- Carries one phase, 100 A at 480 V, from a plug-in stab to a breaker terminal. A plug uses two, one of them turned over: 4,000 a year.
- Datum: the M6 bolt at the stab. The terminal's M6 bolt is 68 mm along and 10 mm to the side, and both seats are at one level.
- Stab end: a channel at least 17 mm wide runs from 17.5 mm behind the bolt to 21 mm in front. It leaves 0.5 mm below the seat and 3.5 mm above. A lid holds the strap down between 10.5 and 16.5 mm either side of the bolt.
- Breaker end: its face is 44 mm from the datum. The terminal's pocket is 22 mm wide and ends 8 mm past the bolt.
- The next phase's strap is 16 mm wide and runs straight, 25 mm away at the stab. Keep 8 mm of air, and insulate outside the joints.
- Current density: 2.5 A/mm² at most.
- Enclosed, dry and warm.

Both seats are level, so the strap can be a flat piece that needs no bending. It is laser-cut from 3 mm copper. At 16 mm wide it carries 100 / 48 = 2.1 A/mm² and loses only about 0.26 W between the bolts.

The 10 mm sidestep has to happen in the 23 mm between stab base and breaker. It starts 23 mm from the stab's bolt and ends at 43 mm, so the strap is straight inside both the channel and the pocket. The strip keeps its full width through the sidestep.

At the stab the tail runs 16.5 mm past the bolt, so that the lid can hold it on both sides. At the breaker it ends 7.5 mm past the bolt, 0.5 mm short of the pocket's wall.

Width also sets the air to the next phase: 25 - 16 = 9 mm. The strap is silver-plated, then epoxy-coated by 0.25 mm except at the joint faces.

The model, in build123d:

```python
"""Outer strap."""

from math import radians, tan
from build123d import *

HEAVY = 3
BEND_R = 1.5
M6_HOLE = 6.4
KNEE_R = 12
BREAKER_X = 65
POLE_PITCH = 35
TERMINAL_X = 52
STAB_X = 185
STAB_PITCH = 25
STRAP_W, STRAP_TAIL, STRAP_END, STRAP_JOG = 16, 16.5, 7.5, (-26, -40)


def bent(points, thickness, radius=BEND_R, knee=None):
    """The section of a strip that is bent along a centre line; a knee has a wider radius."""
    here = Vector(points[0])
    with BuildLine(mode=Mode.PRIVATE) as centre:
        for corner, after in zip(points[1:], points[2:]):
            inward, outward = (Vector(corner) - here).normalized(), (Vector(after) - corner).normalized()
            setback = ((KNEE_R if corner == knee else radius) + thickness / 2) * tan(radians(inward.get_angle(outward) / 2))
            straight = Line(here, -inward * setback + corner)
            here = TangentArc(straight @ 1, outward * setback + corner, tangent=inward) @ 1
        Line(here, points[-1])
    left, right = (centre.wire().offset_2d(thickness / 2, side=side, closed=False) for side in (Side.LEFT, Side.RIGHT))
    ends = [Edge.make_line(left @ k, right.vertices().sort_by_distance(left @ k)[0]) for k in (0, 1)]
    return Face(Wire([*left.edges(), *right.edges(), *ends]))


end, jog = BREAKER_X + TERMINAL_X - STAB_X, POLE_PITCH - STAB_PITCH
with BuildPart() as strap:
    with BuildSketch():
        add(bent([(STRAP_TAIL, 0), (STRAP_JOG[0], 0), (STRAP_JOG[1], jog), (end - STRAP_END, jog)], STRAP_W))
    extrude(amount=HEAVY)
    with Locations((0, 0), (end, jog)):
        Hole(M6_HOLE / 2)

result = strap.part
```
